- Removable cover of a cable box on a machine tool, opened to reach the terminals.
- Datum: centre of the box's mouth.
- The mouth is 108 × 94 mm, inside a flat rim 14 mm wide. The box measures 140 mm across outside, and the rim 122 mm the other way.
- Eight M4 threads in the rim, at x 0 and ±61, y 0 and ±54 (none at the centre).
- A 2 mm rubber seal between lid and rim is to be squeezed to 1.6 mm.
- The lid must be earthed by its own wire, through an M4 ring terminal on the inside.
- Coolant and chips outside. 600 a year.

A flat plate is enough, since the rim behind it is stiff and the screws are at most 61 mm apart. At 2 mm thick, DC01 presses the seal by 20% without bulging much between screws. It is laser cut and powder coated, with no bends to set up.

The plate is 138 × 120 mm with 3 mm corners. It stays 1 mm inside the box's outer edges one way and 1 mm inside the rim's the other, so no sharp edge sticks out.

Eight 4.5 mm holes give the M4 screws 0.5 mm of play, which takes up the error of the welded rim.

The earth wire gets a flush-head clinch stud in a 4 mm hole at (−30, 28). That is 24 and 19 mm inside the mouth's edges, so nut and terminal clear the rim, and nothing shows outside.

The model, in OpenSCAD:

```openscad
// Box lid.

$fn = 96;

SHEET = 2;
SEAL_T = 1.6;
BOX_HALF = 69;
BOX_DEPTH = 122;
LID = [2 * BOX_HALF, BOX_DEPTH - 2, 3];  // length, width, corner radius
LID_HOLES = [for (x = [-61, 0, 61], y = [-54, 0, 54]) if (x != 0 || y != 0) [x, y]];
LID_HOLE_D = 4.5;
LID_EARTH = [[-30, 28]];
LID_EARTH_D = 4;
eps = 0.01;

module oblong(length, width, r) {
    offset(r = r)
        square([length - 2 * r, width - 2 * r], center = true);
}

module drill(at, d) {
    for (p = at)
        translate(p)
            circle(d = d);
}

translate([0, 0, SEAL_T])
    difference() {
        linear_extrude(SHEET)
            oblong(LID[0], LID[1], LID[2]);
        translate([0, 0, -eps])
            linear_extrude(SHEET + 2 * eps) {
                drill(LID_HOLES, LID_HOLE_D);
                drill(LID_EARTH, LID_EARTH_D);
            }
    }
```
